At the front of the robot's elbow a crossed roller bearing, 100 × 116 × 8, carries the rolling forearm. We need the ring that holds its outer race in the housing, keeps dirt out and stops the roll at its ends. Datum: the housing's front face and the roll axis. The bearing lies in a 116 mm bore with its front 2 mm behind the face. The housing is 150 mm across and has eight M4 threads on a 134 mm circle, the first at 22.5°. A 105 × 120 × 5 lip seal runs ahead of the bearing. A 6 mm hardened pin, 67 mm below the axis, has its tail in the housing and stands out toward the forearm, whose face turns 9 mm in front. It takes 55 N m, or 820 N. A 4 mm gauge key marks zero at the top. Spatter all round; 2,000 a year.

Three jobs share one flat ring, so it is turned from 6061-T6, then drilled, reamed for the pin and slotted for the gauge key.

The ring must clamp the bearing, not merely close on the housing. Its spigot is 2.3 mm long for a bearing 2 mm deep, so the flange stands 0.3 mm off the face and the screws press the outer race first. At an M4's full preload, about 4 kN, the flange tips until its rim touches the housing, which then takes part of the force; the race keeps more than half and stays clamped. Liquid sealant closes that gap.

The flange is 7.7 mm thick, which leaves about 1 mm to the turning forearm. It holds the seal in a 120 mm bore, 6 mm deep, with a lip of 110 mm behind. The eight M4 heads are sunk 4 mm, so none stands out toward the forearm.

The stop pin is a press fit through the full flange. With its tail also held in the housing, the 820 N doesn't have to be carried by the thin ring alone.

The part in FreeCAD (millimetres):

```python
"""Roll retainer. Its z is the roll axis and points away from the forearm, into the housing, whose front face lies at z = -262; y points up."""

import math
import FreeCAD as App
import Part
from FreeCAD import Vector


def polar(radius, degrees):
    return radius * math.cos(math.radians(degrees)), radius * math.sin(math.radians(degrees))


def ring(circle, count, start=0):
    return [polar(circle / 2, start + 360 * k / count) for k in range(count)]


def zero_slot(level, start, end, deep=3):
    """A radial slot in a joint's face. At the axis's zero a 4 mm gauge key enters it and the one across the joint"""
    slot = Part.makeBox(4, end - start, deep + 0.5, Vector(-2, start, level - 0.5))
    return slot.makeFillet(1.6, [e for e in slot.Edges if e.BoundBox.ZLength > 1])


LEAD_IN = 0.5
SLIP, TIGHT = 0.02, 0.014  # a pilot's play in its H7 seat; the grip of an m5 journal or an N7 seat
DRAW_UP = 0.3  # a bearing's clamp stands so far off its housing, so that the screws press the ring
CLEARANCE = {3: 3.4, 4: 4.5, 5: 5.5, 6: 6.6, 8: 9, 10: 11, 16: 18}
COUNTERBORE = {3: 6.5, 4: 8, 5: 10, 6: 11, 8: 15, 10: 18, 16: 33}
BARREL = 150
NOSE_X = -262
ROLL_BEARING = (100, 116, 8)
NOSE_SEAL = (105, 120, 5)
RETAINER_CIRCLE = 134
STOP_PIN = (6, 24)


def turned(profile, at=(0, 0)):
    """Revolves a profile of (diameter, z) about the z axis through at."""
    points = [Vector(d / 2, 0, z) for d, z in profile]
    section = Part.Face(Part.makePolygon(points + points[:1]))
    return section.revolve(Vector(0, 0, 0), Vector(0, 0, 1), 360).translated(Vector(*at, 0))


def clear(points, level, size, grip, sunk):
    """Screw holes from level upward. The heads bear grip, in counterbores sunk deep."""
    holes = []
    for x, y in points:
        head = Part.makeCylinder(COUNTERBORE[size] / 2, sunk + 0.01, Vector(x, y, level - 0.01))
        shank = Part.makeCylinder(CLEARANCE[size] / 2, sunk + grip + 0.2, Vector(x, y, level))
        holes.append(head.fuse(shank))
    return holes


start, shoulder, end = NOSE_X - 8, NOSE_X - DRAW_UP, NOSE_X + 2
pilot = ROLL_BEARING[1] - SLIP
seal, seal_floor = NOSE_SEAL[1], NOSE_X - 2
inside = 110

# The turned faces, each standing edge broken as a lead-in
retainer = turned([
    (BARREL - 2 * LEAD_IN, start),
    (BARREL, start + LEAD_IN),
    (BARREL, shoulder - LEAD_IN),
    (BARREL - 2 * LEAD_IN, shoulder),
    (pilot, shoulder),
    (pilot, end - LEAD_IN),
    (pilot - 2 * LEAD_IN, end),
    (inside + 2 * LEAD_IN, end),
    (inside, end - LEAD_IN),
    (inside, seal_floor + LEAD_IN),
    (inside + 2 * LEAD_IN, seal_floor),
    (seal, seal_floor),
    (seal, start + LEAD_IN),
    (seal + 2 * LEAD_IN, start),
])

for hole in clear(ring(RETAINER_CIRCLE, 8, 22.5), start, size=4, grip=4, sunk=4):
    retainer = retainer.cut(hole)

# The stop pin's hole, an N7 press fit held to grade 7, with a lead-in
pin_hole = STOP_PIN[0] - TIGHT
retainer = retainer.cut(turned([
    (0, start),
    (pin_hole + 2 * LEAD_IN, start),
    (pin_hole, start + LEAD_IN),
    (pin_hole, start + 9),
    (0, start + 9),
], (0, -RETAINER_CIRCLE / 2)))

retainer = retainer.cut(zero_slot(start, 67, 79))

result = retainer
Part.show(result)
```
